- Receives a peg on the inside of a tractor's hood and locates the hood's lower front corner.
- Datum: the inner face of the chassis nose, a vertical 10 mm plate. u is the distance behind that face, z the height above the floor.
- The nose has one 6.6 mm hole at z 412 for an M6 screw put in from the front. Its top edge is at z 436.
- Peg: 12.4 mm thick, 12 long with a tapered tip. It crosses the catch's front face at u 18, z 472, pointing back and 20° down. The flat it stands on, 40 wide, rests on that face round the hole and passes on the load.
- Room: 50 mm wide, centred on the screw.
- Load: 100 N along the peg.
- Two per tractor, 400 a year.

The peg comes in 20° from level, so the plate that takes it must lean back by 20°. A strip of 6 mm S235, 40 wide, does this with one bend at z 422, below the nose's top edge.

The lower leg lies flat on the nose for about 43 mm. Its M6 thread is cut in the plate itself, so no nut has to be held behind the nose. The upper leg has a 13 mm hole 53 mm above the bend, which leaves the peg 0.3 mm all round.

A 100 N push there gives 100 × 53 / (40 × 6² / 6) = 22 MPa at the bend. Zinc plating is used because the peg would rub paint off the hole.

The model, in FreeCAD:

```python
"""Hood catch. x is u + 90 (the nose's inner face is at x = 90), y is measured from the screw, z from the floor."""

import math
import FreeCAD as App
import Part
from FreeCAD import Vector


def sin(degrees):
    return math.sin(math.radians(degrees))


def cos(degrees):
    return math.cos(math.radians(degrees))


def tan(degrees):
    return math.tan(math.radians(degrees))


FRAME_T = 10
SKIRT_X = 80
HOOD_SCREW_Z = 412
CATCH_T = 6
CATCH_KNEE = 422
CATCH_LEAN = 20
CATCH_PEG = 53


def round_knee(shape, knee, r):
    """Rounds the edge along y whose middle is at the knee."""
    edges = [e for e in shape.Edges if e.CenterOfMass.distanceToPoint(knee) < 1e-3]
    return shape.makeFillet(r, edges)


x = SKIRT_X + FRAME_T
along = Vector(sin(CATCH_LEAN), 0, cos(CATCH_LEAN))
normal = Vector(cos(CATCH_LEAN), 0, -sin(CATCH_LEAN))

near_knee = Vector(x, 0, CATCH_KNEE)
far_knee = Vector(x + CATCH_T, 0, CATCH_KNEE - CATCH_T * tan(CATCH_LEAN / 2))
tip = near_knee + along * (CATCH_PEG + 17)

section = Part.makePolygon([
    tip,
    near_knee,
    Vector(x, 0, CATCH_KNEE - 45),
    Vector(x + CATCH_T, 0, CATCH_KNEE - 45),
    far_knee,
    tip + normal * CATCH_T,
    tip,
])
section.translate(Vector(0, -20, 0))
catch = Part.Face(section).extrude(Vector(0, 40, 0))
catch = round_knee(catch, near_knee, 2 * CATCH_T)
catch = round_knee(catch, far_knee, CATCH_T)

peg_hole = Part.makeCylinder(13 / 2, CATCH_T + 2, near_knee + along * CATCH_PEG - normal, normal)
screw_hole = Part.makeCylinder(6 / 2, CATCH_T + 2, Vector(x - 1, 0, HOOD_SCREW_Z), Vector(1, 0, 0))

result = catch.cut(peg_hole).cut(screw_hole)
Part.show(result)
```
